- Datum: deck centre, x forward, sizes in mm.
- The deck carries a drone's battery above its roof.
- It rests on six M3 standoffs at (±68, ±41) and (0, ±41), which hold it 8.5 above the roof.
- Battery: 138 x 44 x 42.5, 620 g, on a 2 thick rubber pad. It is strapped centrally, or up to 15 further forward.
- Two straps, 20 wide and 1.5 thick, pass round the battery and under the deck at x = ±32.
- Worst load: full throttle after the drone has left its cargo, 4.5 g, so 27 N down.
- Four roof screws at (±58, ±23), with heads 5.7 across, must be reachable from above with the deck in place and the battery off.
- Used outdoors, in drizzle and light snow. 50 a year.

With only 27 N to carry, the deck can be a thin flat plate with openings through it. It is 2 mm 6061-T6, laser cut and anodised. Taken as a point load between the standoff rows 82 mm apart, 27 N gives 554 N mm. The section along the centreline has 72 mm of metal, or 48 mm³, so the stress is about 12 MPa.

The plate is 147 x 94 mm, which leaves at least 5.5 mm from the corner hole centres to the edge. A notch 19.5 mm deep and 64 mm wide in each end uncovers the roof screws. Strap slots of 22 x 3 mm start level with the battery's sides, so the straps pull straight down. A central opening of 36 x 26 mm and four slots of 40 x 9 mm take out weight.

CAD program (CadQuery, mm):

```python
"""Battery deck."""

import cadquery as cq

PLATE_T = 2
PLATE_CORNER = 4
M3_CLEAR = 3.4
DECK_POST_AT = (68, 41)
DECK_SIZE = (147, 94)
DECK_NOTCH = (19.5, 64)  # depth and width at each end; leaves the roof screws free
DECK_WINDOW = (40, 9)
DECK_WINDOW_AT = (28, 35.5)
DECK_EYE = (36, 26)
BATTERY = (138, 44, 42.5)
STRAP_X = 32
STRAP_SLOT = (22, 3)


def pair(x, y):
    return [(x, y), (x, -y)]


def four(x, y, centre=0):
    return pair(centre + x, y) + pair(centre - x, y)


DECK_POSTS = four(*DECK_POST_AT) + pair(0, DECK_POST_AT[1])


def windows(places, size, radius=PLATE_CORNER):
    return (
        cq.Workplane("XY")
        .pushPoints(places)
        .rect(*size)
        .extrude(PLATE_T)
        .edges("|Z")
        .fillet(radius)
    )


depth, width = DECK_NOTCH
notches = (
    cq.Workplane("XY")
    .pushPoints([(-DECK_SIZE[0] / 2, 0), (DECK_SIZE[0] / 2, 0)])
    .rect(2 * depth, width)
    .extrude(PLATE_T)
)

deck = (
    cq.Workplane("XY")
    .rect(*DECK_SIZE)
    .extrude(PLATE_T)
    .cut(notches)
    .edges("|Z")
    .fillet(PLATE_CORNER)
    .cut(windows([(0, 0)], DECK_EYE))
    .cut(windows(four(STRAP_X, (BATTERY[1] + STRAP_SLOT[1]) / 2), STRAP_SLOT, 1))
    .faces(">Z")
    .workplane(origin=(0, 0, PLATE_T))
    .pushPoints(DECK_POSTS)
    .hole(M3_CLEAR)
    .pushPoints(four(*DECK_WINDOW_AT))
    .slot2D(*DECK_WINDOW)
    .cutThruAll()
)

result = deck
```
